- Top hoop of a round wire guard under a ceiling fan; it ties the tops of the guard's uprights together.
- Datum: the guard's axis, at the centreline of its floor wires; heights upward.
- Uprights: eight ribs and four hangers of 6 mm steel wire, leaning outward at 11.3 degrees. Their centres lie 563 mm from the axis at height 0 and 608 mm at height 225. The ribs end at 230; the hangers go on up to the fan's beam.
- A coil of 5 mm wire is wound round the outside of the same uprights; its top end is at height 217.
- Load: a 100 N push on the guard's floor passes from the ribs to the hangers, partly through this hoop.
- Ammonia, dust and hosing.
- 1,000 a year.

A plain hoop outside the uprights touches all twelve at one height, so each crossing can be resistance-welded. I use 5 mm S235 wire, like the coil's, bent through a full circle; the finished guard is hot-dip galvanised, which coats the welds too.

The height is 225 mm. That leaves 5 mm of rib above the weld and 3 mm between hoop and coil, so the two do not touch where the coil begins.

The radius follows from the height. The uprights' centres are at 608 mm there, and crossing wires of 6 and 5 mm lie 5.5 mm apart, less 0.25 mm that they sink into each other. Measured square to the lean, this puts the hoop's centreline at 613.3 mm.

The part in CadQuery (millimetres):

```python
"""Guard ring. Origin: the hoop's own centre, on the guard's axis, 225 above the datum of the heights."""

from math import cos, radians, sqrt, tan
import cadquery as cq

RIB_D = 6
WIRE_D = 5
STAND_OFF = (RIB_D + WIRE_D) / 2 - 0.25  # crossing wires sink into each other as they are welded
GUARD_R = 563
LEAN = radians(11.3)
RING_H = 225


def cone(h, y=0, off=0):
    """x of the ribs' cone at a height h and a side distance y, or of a wire that stands off it."""
    return sqrt((GUARD_R + h * tan(LEAN) + off / cos(LEAN)) ** 2 - y**2)


RING_R = cone(RING_H, off=STAND_OFF)

ring = (
    cq.Workplane("XZ")
    .moveTo(RING_R, 0)
    .circle(WIRE_D / 2)
    .revolve(360, (0, 0, 0), (0, 1, 0))
)

result = ring
```
